- The left tail boom of a small aircraft starts on top of the wing, at a blunt socket. Lead the air smoothly over that blunt face, and cover the wires that leave it.
- Positions: x forward, y left and z up from the fuselage's axis.
- Socket: front face at x = -100, 51 mm across, centred on y = 467, z = 200, with wires coming out of a 22 mm bore.
- Wing's upper surface there: z = 178 at x = -100, 194 at x = 0 and 195 at x = 40. The fairing is fixed to it.
- The wires go down through a slot in the skin, 38 mm wide, that ends at x = -45.
- A rib 15 mm thick stands up through the slot to z = 180, as far forward as x = -89, where the wing's surface rises past it.
- Air at up to 50 m/s; rain and salt.
- 40 a year.

The fairing is a small hollow nose that has to end exactly on a curved wing. PA12 powder printing makes that trimmed edge directly, and no tool is needed for 40 a year.

It starts at the socket's 51 mm with a 0.1 mm gap, and rounds off over 123 mm. Its axis droops by 11 mm on the way. Kept level, the tip would still stand about 9 mm above the wing; drooped, it runs out into the surface.

The wall is 2 mm thick at the socket and grows to almost 3 mm on top near the tip, and the hollow leaves the wires room to turn down into the slot. The lower edge follows the wing with 0.15 mm for glue. Behind x = -70, though, that edge alone would stand over the open slot: at the socket it is only 12 mm from the boom's axis and the slot reaches 19 mm, so a gap of up to 7 mm on each side would let rain in and give the glue no skin. A flange 2 mm thick along each side, from the socket to x = -45, therefore covers the gap and lies on the skin out to 24 mm from the axis, which gives the glue 5 mm of skin beside the slot. The flanges' square front ends step up 2 mm from the wing; glue smoothed over them leads the air on. A notch 24 mm wide clears the rib by 4.5 mm on each side and 2 mm above.

The model, in FreeCAD:

```python
"""Boom fairing left."""

import math
import FreeCAD as App
import Part
from FreeCAD import Vector

SIDES = (-1, 1)  # right, left
BOND = 0.15
FIT = 0.1
ROOT_Y = 530
HINGE_Z = 162
ROOT_ROW = (131, 157, 40, 168, 26.5, -123, HINGE_Z)
CENTRE_ROWS = {y: (*row, *ROOT_ROW[5:]) for y, row in {
    0: (311, 141, 90, 170.5, 48), 38: (309, 141, 88, 170.5, 47.5), 75: (303, 141, 84, 170, 46.5), 105: (283, 143, 76, 170, 44.5),
    127: (248, 145, 66, 170, 42.5), 153: (202, 148, 56, 170, 40), 195: (161, 152, 47, 170, 36.5), 255: (143, 155, 42, 170, 33),
    335: (135, 157, 40, 169.5, 30), 430: (132, 157, 40, 168.5, 27.5), ROOT_Y: ROOT_ROW[:5]}.items()}
SADDLE_WALL = 2
NOSE_R = 10
SURFACE_CHORD = 55
BOOM_Y = 467
BOOM_Z = 200
BOOM_D = 51
SOCKET_X = -100
SOCKET_FLAT = 20
FLANGE_END, FLANGE_HALF = -45, 24  # the skin's slot ends at the same x, and reaches 19 from the boom's axis


def block(xs, ys, zs):
    (x0, x1), (y0, y1), (z0, z1) = map(sorted, (xs, ys, zs))
    return Part.makeBox(x1 - x0, y1 - y0, z1 - z0, Vector(x0, y0, z0))


def even(rows, count):
    """Rows at even steps along the curve of their first two sizes, on lines that never overshoot the given ones."""
    steps = [math.dist(a[:2], b[:2]) for a, b in zip(rows, rows[1:])]
    rates = [[(q - p) / h for p, q in zip(a, b)] for a, b, h in zip(rows, rows[1:], steps)]
    slopes = [rates[0], *([2 * p * q / (p + q) if p * q > 0 else 0 for p, q in zip(a, b)] for a, b in zip(rates, rates[1:])), rates[-1]]
    laid = []
    for i in range(count):
        s, k = i * sum(steps) / (count - 1), 0
        while k < len(steps) - 1 and s > steps[k]:
            s, k = s - steps[k], k + 1
        t, h = s / steps[k], steps[k]
        laid.append(tuple((1 + 2 * t) * (1 - t) ** 2 * a + t * (1 - t) ** 2 * h * p + t * t * (3 - 2 * t) * b + t * t * (t - 1) * h * q
                          for a, b, p, q in zip(rows[k], rows[k + 1], slopes[k], slopes[k + 1])))
    return laid


def contour(y, row, side):
    """One side of an aerofoil from its nose aft to the trailing edge."""
    nose_x, nose_z, crown_x, crown_z, half, hinge_x, hinge_z = row
    crown, hinge = crown_z + side * half, hinge_z + side * NOSE_R
    points = []
    for i in range(10):
        t = math.radians(10 * i)
        points.append(Vector(crown_x + (nose_x - crown_x) * math.cos(t), y,
                             nose_z + (crown_z - nose_z) * math.sin(t) ** 2 + side * half * math.sin(t)))
    for i in range(1, 9):
        w = i / 8
        points.append(Vector(crown_x + (hinge_x - crown_x) * w, y, crown + (hinge - crown) * w ** 1.8))
    for i in (1, 2, 3):
        points.append(Vector(hinge_x - SURFACE_CHORD * i / 3, y, hinge + (hinge_z + side * 1.3 - hinge) * i / 3))
    return points


def curve(points):
    spline = Part.BSplineCurve()
    spline.interpolate(Points=points, Parameters=[float(i) for i in range(len(points))])
    return spline.toShape()


def outline(y, row):
    """A whole aerofoil, from its lower rear end round the nose to its upper rear end."""
    lower, upper = (contour(y, row, side) for side in SIDES)
    points = lower[:0:-1] + upper
    return Part.Wire([curve(points), Part.makeLine(points[-1], points[0])])


def foil_body(stations):
    return Part.makeLoft([outline(y, row) for y, row in stations], True, False, False, 8)


CENTRE = [(y, row) for y, *row in even([(y, *CENTRE_ROWS[abs(y)]) for y in sorted({s * y for y in CENTRE_ROWS for s in SIDES})], 37)]


def fairing_body(depth):
    wires = []
    for t in map(math.radians, range(0, 81, 10)):
        circle = Part.makeCircle((BOOM_D / 2 - depth) * math.cos(t))
        centre = Vector(SOCKET_X + FIT - depth + (125 - depth) * math.sin(t), BOOM_Y, BOOM_Z - 12 * math.sin(t) ** 4)
        circle.Placement = App.Placement(centre, App.Rotation(Vector(0, 1, 0), 90))
        wires.append(Part.Wire([circle]))
    return Part.makeLoft(wires, True, False, False, 8)


def make_boom_fairing_left():
    foil = foil_body(CENTRE)
    # flanges that cover the slot on both sides and lie on the skin
    flanges = block((SOCKET_X + FIT, FLANGE_END), (BOOM_Y - FLANGE_HALF, BOOM_Y + FLANGE_HALF), (170, 200))
    flanges = flanges.common(foil.translated(Vector(0, 0, BOND + SADDLE_WALL)))
    fairing = fairing_body(0).fuse(flanges).removeSplitter()
    fairing = fairing.cut(fairing_body(SADDLE_WALL))
    fairing = fairing.cut(foil.translated(Vector(0, 0, BOND)))
    fairing = fairing.cut(block((-110, -60), (BOOM_Y - 12, BOOM_Y + 12), (170, BOOM_Z - SOCKET_FLAT + 2)))
    return fairing.removeSplitter()


result = make_boom_fairing_left()
Part.show(result)
```
